Three topping canisters stand side by side in the kiosk, each emptied by an auger with its own gear motor behind it. One part should hold all three motors in line with the augers.

Datum: the top of the stainless stand, and the middle canister's axis. The auger axes are 24 above the stand, 70 apart. The motors' mounting faces lie in one plane, 28 behind the canisters' rear walls. Each motor is 36 in diameter, 93 long and 0.36 kg, and points forward. It has a 22 mm pilot, 2 high, and M3 threads 14 from its axis. The shaft must reach the auger through your part.

Torque is 0.8 N m, at most 1.6. On the left a bottle rack begins at 110 from the middle; on the right the stand ends at 125. Sugar dust, wet wiping. The yearly need is 300.

A plain angle does this: 2 mm stainless 304, laser-cut and bent once, then welded to the stand. Cutting all three motor seats in one blank fixes their 70 mm pitch without any setting.

The upright is 48 high, 24 above the axes, and covers the 18 mm radius of the motors. Each seat has a 22.3 mm hole for the pilot and two 3.4 mm holes at its sides. At 2 mm the sheet is as thick as the pilot is high. Two screws, 28 apart, hold the peak torque with 1.6 N m / 28 mm = 57 N each.

The motors hang out behind. Three of 0.36 kg at about 46 mm give 0.49 N m, and the bend's 140 mm³ sees 3.5 MPa.

The foot runs 24 mm forward and ends 4 short of the canisters. At 210 long the part stays 5 clear of the bottle rack.

The model, in CadQuery:

```python
"""Auger bracket. x = 0 is the middle canister's axis, y = 0 the plane of the motors' mounting faces, and z = 0 the floor under the kiosk, so that the stand's top lies at z = 1100."""

import cadquery as cq

CLEAR = {3: 3.4, 4: 4.5, 5: 5.5, 6: 6.6, 8: 9, 12: 13.5}  # ISO 273 clearance holes


def row(count, pitch, middle=0):
    return [middle + (k - (count - 1) / 2) * pitch for k in range(count)]


PANEL = 2
TOPPING_X = -100
GEARMOTOR_CIRCLE, GEARMOTOR_PILOT = 14, 22
STAND_Z = 1100
TOPPING_XS = row(3, 70, TOPPING_X)
AUGER_Z = STAND_Z + 24

motors = [x - TOPPING_X for x in TOPPING_XS]
screws = [(x + dx, 0) for x in motors for dx in (-GEARMOTOR_CIRCLE, GEARMOTOR_CIRCLE)]

bracket = (
    cq.Workplane("YZ")
    .moveTo(-24, STAND_Z)
    .lineTo(-2 * PANEL, STAND_Z)
    .tangentArcPoint((0, STAND_Z + 2 * PANEL), relative=False)
    .lineTo(0, AUGER_Z + 24)
    .lineTo(-PANEL, AUGER_Z + 24)
    .lineTo(-PANEL, STAND_Z + 2 * PANEL)
    .tangentArcPoint((-2 * PANEL, STAND_Z + PANEL), relative=False)
    .lineTo(-24, STAND_Z + PANEL)
    .close()
    .extrude(105, both=True)
    .copyWorkplane(cq.Workplane("XZ", origin=(0, 0, AUGER_Z)))
    .pushPoints([(x, 0) for x in motors])
    .circle((GEARMOTOR_PILOT + 0.3) / 2)
    .cutBlind(PANEL)
    .pushPoints(screws)
    .circle(CLEAR[3] / 2)
    .cutBlind(PANEL)
)

result = bracket
```
